This piece joins a wafer robot's lift to its turning column. Datum: turn axis; x, y in mm.

- On top: a gear unit, body 90 across and 27.5 deep, flange 115, twelve M4 on a 102 circle.
- Below: two carriage arms, 36 wide at y = ±56, x −67 to −27, M6 at x = −50 and −35.
- Ball nut from below at (−94, 0): body 28, six M5 on a 38 circle. The upright behind has its face at x = −109, with a channel 51 wide and 7 deep.
- Turn motor holder from below: M5 at 60 and 73 along the −45° line, 15 to each side. Its 60 mm square motor stands beside the table, 112.3 out, adjustable by 1.5.
- Turn stop on top: M6 at (±15, 87). A 6 mm setting pin at (64, 0).
- Cable hanger against the front edge, y = −71: M4 at x = −2 and 9, at half the table's thickness. Earth terminal from below: M4 at (−14, −62).
- A fixed 60 mm square motor at (78, 80), turned 45°, is passed on the way down.

Loads: 1,080 N lift, 66 N m turning, 140 N m tilt. We need 300 a year.

Nearly everything bolts to two parallel faces, so I mill one flat plate of 6061-T6, 22 mm thick. That depth holds the stop's M6 threads, 17 mm deep, without breaking through.

The gear's body sits in a 90 mm bore with a lead-in. The nut passes a 28.5 mm bore with 0.25 mm of play all round, so it finds its own place on the screw before it is tightened. A tongue 48 mm wide carries the nut's screws and reaches into the upright's channel, 1.5 mm clear at each side and 3 mm at its end.

Two corners are cut at 45° for the motors. One edge passes the fixed motor with 7 mm to spare. The other lies 2.4 mm from the turn motor, or 0.9 mm with that motor moved fully in. An arm 64 mm wide reaches out to y = 102 under the stop.

A reamed 6 mm hole through the plate takes a pin for setting the turn's zero.

The part in CadQuery (millimetres):

```python
"""Carriage table."""

import math
import cadquery as cq

PITCH = {2: 0.4, 3: 0.5, 4: 0.7, 5: 0.8, 6: 1, 10: 1}  # coarse threads, but for a fine M10 that this part does not use
REAM = 0.02
EDGE = 0.5


def polar(r, angle, centre=(0, 0)):
    return centre[0] + r * math.cos(math.radians(angle)), centre[1] + r * math.sin(math.radians(angle))


def ring(pcd, count, start=0):
    return [polar(pcd / 2, start + 360 * k / count) for k in range(count)]


SEAT_X = 109
CHANNEL_W = 51
RAIL_Y = 56
BLOCK_H = 28
SCREW_AT = (-94, 0)
NUT_HOLES = [polar(19, a) for a in (45, 90, 135, 225, 270, 315)]
TURN_GEAR = dict(body=90, holes=ring(102, 12, 180 / 12))
CHEEK_X = BLOCK_H - SEAT_X
CHEEK_T = 14
TABLE_Z, TABLE_T = 323, 22
TABLE_BACK = CHEEK_X + CHEEK_T
TABLE_FRONT = -71
TABLE_BOLTS, TABLE_EARTH = (-50, -35), (-14, -62)
TURN_ANGLE = -45
TURN_SLOTS = [(u, v) for u in (60, 73) for v in (-15, 15)]
STOP_PIN_R = 64
STOP_W = 30
STOP_Y = 87
STOP_BUSHES = [(k * STOP_W / 2, STOP_Y) for k in (-1, 1)]
ZERO_HOLE = (STOP_PIN_R, 0)  # a 6 mm pin through table and column foot gives the turn's zero
HANGER_SCREWS = [(-2, TABLE_Z + TABLE_T / 2), (9, TABLE_Z + TABLE_T / 2)]


def moved(points, by, angle=0):
    return [polar(y, angle + 90, polar(x, angle, by)) for x, y in points]


def bore(body, plane, points, d, depth, way=-1):
    """Holes from a workplane, against its normal or (way=1) along it."""
    return body.cut(plane.pushPoints(points).circle(d / 2).extrude(way * depth))


def tap(body, plane, points, m, depth, way=-1):
    """Blind threads, with the tap drill two pitches deeper."""
    body = bore(body, plane, points, m, depth, way)
    return bore(body, plane, points, m - PITCH[m], depth + 2 * PITCH[m], way)


tongue, half = SCREW_AT[0] - 19, CHANNEL_W / 2 - 1.5
# corners (x, y, radius)
corners = [(TABLE_BACK, TABLE_FRONT, 2), (42, TABLE_FRONT, 6), (76, -37, 6), (76, 30, 10), (STOP_W + 2, 74, 9),
           (STOP_W + 2, STOP_Y + STOP_W / 2, 8), (-STOP_W - 2, STOP_Y + STOP_W / 2, 8), (-STOP_W - 2, 74, 9), (TABLE_BACK, 74, 2),
           (TABLE_BACK, half, 9), (tongue, half, 6), (tongue, -half, 6), (TABLE_BACK, -half, 9)]
table = cq.Workplane("XY").polyline([(x, y) for x, y, _ in corners]).close().extrude(TABLE_T)
for x, y, radius in corners:
    table = table.edges(cq.selectors.NearestToPointSelector((x, y, TABLE_T / 2))).fillet(radius)

top = cq.Workplane("XY", origin=(0, 0, TABLE_T))
bottom = cq.Workplane("XY")
front = cq.Workplane("XZ", origin=(0, TABLE_FRONT, 0))

# the gear's seat with its lead-in
table = (
    table.faces(">Z").workplane(origin=(0, 0, TABLE_T))
    .cskHole(TURN_GEAR["body"], TURN_GEAR["body"] + 2 * EDGE, 90)
)
table = tap(table, top, TURN_GEAR["holes"], 4, 8.5)
table = bore(table, top, [SCREW_AT], 28.5, TABLE_T)  # the ball nut finds its own place
table = tap(table, bottom, moved(NUT_HOLES, SCREW_AT), 5, 11.5, way=1)
table = tap(table, bottom, [(x, k * RAIL_Y) for x in TABLE_BOLTS for k in (-1, 1)], 6, 14.5, way=1)
table = tap(table, bottom, moved(TURN_SLOTS, (0, 0), TURN_ANGLE), 5, 12.5, way=1)
table = tap(table, bottom, [TABLE_EARTH], 4, 9.5, way=1)
table = tap(table, top, STOP_BUSHES, 6, 17)
table = bore(table, top, [ZERO_HOLE], 6 + REAM, TABLE_T)
table = tap(table, front, [(x, z - TABLE_Z) for x, z in HANGER_SCREWS], 4, 9.5)

result = table
```
